The switch's drive sits between two 6 mm steel plates that must stand 62 mm apart and square. Besides one that carries a damper, five spacers hold them, 10,000 a year, and I want one part for all five places. The plates have reamed 12 mm holes; the outside of each is free for a nut. One spacer also serves as the pivot of a spring guide with a 16 mm bore, which fills the space between the plates and pushes sideways with up to 4.4 kN. Two others stop a steel crank that a spring throws against them at every switching. Inside is dry gas with no maintenance for years.

The pivot duty sets the diameter: 15.9 mm runs in the 16 mm bore with 0.1 mm of play. Taken as a beam on two supports with 4.4 kN in its middle, the pillar bends with 68 N m, or about 173 MPa. The shoulders and the spread of the load lower that.

The blows set the material. I use 42CrMo4 in the tempered state and don't harden the surface, so the pillar stays tough where the crank hits it.

It is a plain turned part, alike at both ends. The shoulders are 62 mm apart and set the plates' distance. A spigot of 11.95 mm locates each plate. It is only 4.5 mm long, so it ends inside the 6 mm plate and the washer clamps the plate, not the spigot. Beyond it an M10 thread runs to 21 mm from the shoulder, enough for a washer and a lock nut. A relief behind the thread gives the tool its run-out.

The part in FreeCAD (millimetres):

```python
"""Pillar."""

import FreeCAD as App
import Part
from FreeCAD import Vector

RUN = 0.05
PITCH = {3: 0.5, 4: 0.7, 5: 0.8, 6: 1, 8: 1.25, 10: 1.5, 12: 1.75}  # ISO 261 coarse
GUIDE_BORE, PILLAR_L = 16, 62
PLATE_SPIGOT = (12, 4.5, 21)  # diameter, length, and the end of its M10
PILLAR_D = GUIDE_BORE - 2 * RUN


def half_section(*points):
    """The (radius, z) outline of a round piece."""
    corners = [Vector(r, 0, z) for r, z in points]
    return Part.Face(Part.makePolygon(corners + corners[:1]))


def threaded_end(d, shoulder, tip):
    """The (radius, z) points of an outside thread, from its relief at the shoulder to the middle of its tip."""
    way = 1 if tip > shoulder else -1
    root, relief = d / 2 - 0.75 * PITCH[d], shoulder + 2 * PITCH[d] * way
    bevel = 0.8 * PITCH[d]
    return [(root, shoulder), (root, relief), (d / 2, relief), (d / 2, tip - way * bevel), (d / 2 - bevel, tip), (0, tip)]


def plate_spigot(shoulder, way):
    """The (radius, z) points of an end that is located in a plate and drawn up by a nut."""
    d, length, end = PLATE_SPIGOT
    return [((d - RUN) / 2, shoulder), ((d - RUN) / 2, shoulder + way * length), *threaded_end(10, shoulder + way * length, shoulder + way * end)]


d = PILLAR_D

profile = half_section(*plate_spigot(0, -1)[::-1], (d / 2, 0), (d / 2, PILLAR_L), *plate_spigot(PILLAR_L, 1))
pillar = profile.revolve(Vector(0, 0, 0), Vector(0, 0, 1), 360)

result = pillar
Part.show(result)
```
